This is the member that closes the top of a machine's roof frame at the back. The rest of the frame is welded from 40 mm square steel tube.

Take the middle of the member as datum, with x along it. A post comes up from below at x = -758.5 and another at 758.5. Two side members meet its front face at the same places, and two roof members at x = -560 and 560. The side covers stand at x = ±778.5. A cover sheet lies flat against the back and is held at mid-height by M5 screws at x = -400, 0 and 400; it comes off for service, and there is no access for nuts. The roof sheets lie on the tops of the tubes.

Assume someone leans on the middle with 500 N; 2 mm of give is acceptable. Indoors, painted with the frame. 200 a year.

Since every neighbour is 40 mm square tube, the tie is too: the faces then meet flush for welding and for the sheets. It is sawn to 1,557 mm, the distance between the side covers, so it lies across both posts.

The wall is my choice, and the screws settle it. With no room for nuts, the M5 threads must be cut in the tube itself. A 5 mm wall gives six turns; a 2 mm wall would give two and a half.

Strength then comes easily. With sharp corners the section would have I = (40⁴ - 30⁴)/12 = 146,000 mm⁴; the tube's corners, rounded 7.5 mm outside and 2.5 mm inside, bring it down to 131,000 mm⁴. With 500 N in the middle of the 1,477 mm between the posts, it bends 1.2 mm at 28 MPa. Mild steel S235 welds to the rest without trouble. Three tapped holes in the rear wall are the only machining.

CAD program (CadQuery, mm):

```python
"""Rear tie."""

import cadquery as cq

HALF_LENGTH = 780
SHEET = 1.5
FRAME_X = HALF_LENGTH - SHEET
ROOF_TUBE = 40
ROOF_WALL = 5


def box_tube(w, h, wall, length):
    outer = cq.Workplane("XY").box(length, w, h).edges("|X").fillet(1.5 * wall)
    inner = (
        cq.Workplane("XY")
        .box(length, w - 2 * wall, h - 2 * wall)
        .edges("|X")
        .fillet(0.5 * wall)
    )
    return outer.cut(inner)


tie = box_tube(ROOF_TUBE, ROOF_TUBE, ROOF_WALL, 2 * FRAME_X)

holes = (
    cq.Workplane("XZ", origin=(0, ROOF_TUBE / 2, 0))
    .rarray(400, 1, 3, 1)
    .circle(5 / 2)
    .extrude(ROOF_WALL)
)

result = tie.cut(holes)
```
